Our pipe welder's clamp carriage is held shut by a poppet valve. When the operator opens the carriage, pressure in the opening line has to push that poppet off its seat. This piston does it; we need 1,200 a year.

Measure from the step where a 12.5 mm room meets a 10 mm bore, in an aluminium block:

- Ahead: the 10 mm bore runs 20 mm, then comes a seat with a 6 mm hole. The poppet's 4 mm flat tip waits at 27 mm and must be lifted 2 mm, no further. A 5 mm port enters the bore at 13.8 mm; it drains except while the carriage closes.
- Behind: a screw plug closes the room at 16.5 mm. Two 5 mm ways of the opening line meet in the room about 4 mm behind the step, and their flow must get past the piston.

The poppet resists with 257 N. Its 3.4 N spring alone must push the piston back. The line carries up to 90 bar of mineral oil; 3.4 L/min returns through the seat.

On the 10 mm bore, 33 bar is enough to lift the poppet (257 N / 78.5 mm²).

A spring of 3.4 N can't be trusted to drag an O-ring back. The piston therefore seals by fit alone: a ground land of 9.98 mm, 7.2 mm long. What leaks past it goes to the drain and costs no held pressure. At full stroke the land's full diameter ends 0.3 mm short of the drain port.

The whole piston is 42.5 mm long in a space of 43.5 mm, so the poppet can always close. An 11.8 mm flange meets the step after 3 mm: 1 mm free, 2 mm of lift. Before and behind the flange the body is only 6 mm thick, which lets the opening line's oil pass round it.

The nose is 4 mm thick and leaves 15.7 mm² in the seat's hole, or 3.6 m/s. Its chamfered tip bears 36 MPa (257 N / 7.1 mm²). Quenched and tempered 42CrMo4 takes that without further hardening, and the piston is turned in one chucking.

The model, in OpenSCAD:

```openscad
// Pilot piston. z = 0 lies 5 mm ahead of the step, and +z points to the poppet. Its flange stops on the step, its nose lifts the poppet.
// It seals by its fit alone, so that the poppet's spring pushes it back.

$fn = 96;

SEAL_T = 1.5;
SEAT_L = 8;
PORT_BLOCK_FRONT = -32;
PILOT_D = 10;
PILOT_STEP = -5;
PILOT_STROKE = 3;
PILOT_NOSE_R = 2;
PILOT_NECK_R = 3;
PILOT_FLANGE_R = 5.9;
PILOT_FLANGE_T = 2;
SCREW_PLUG_L = 12;
CHECK_SEAT_Y = 15;

// (r, z) of a plain round from its shoulder to its chamfered end.
function spigot(r, shoulder, end, edge = 0.5) = [
    [r, shoulder],
    [r, end - sign(end - shoulder) * edge],
    [r - edge, end],
    [0, end]
];

PILOT_FLANGE = PILOT_STEP - PILOT_STROKE;

r = PILOT_D / 2 - 0.01;
low = -4.2;
high = 3;
nose = CHECK_SEAT_Y + SEAT_L - 2;
tail = PORT_BLOCK_FRONT + SCREW_PLUG_L - SEAL_T;  // the tail rests on the screw plug
back = PILOT_FLANGE - PILOT_FLANGE_T;

flange = [
    [PILOT_NECK_R, back],
    [PILOT_FLANGE_R, back],
    [PILOT_FLANGE_R, PILOT_FLANGE],
    [PILOT_NECK_R, PILOT_FLANGE]
];
piston = [
    [PILOT_NECK_R, low],
    [r, low],
    [r, high],
    [r - 0.3, high + 0.5]
];

rotate_extrude()
    polygon(concat(
        [[0, tail], [PILOT_NECK_R, tail]],
        flange,
        piston,
        spigot(PILOT_NOSE_R, high + 0.5, nose)
    ));
```
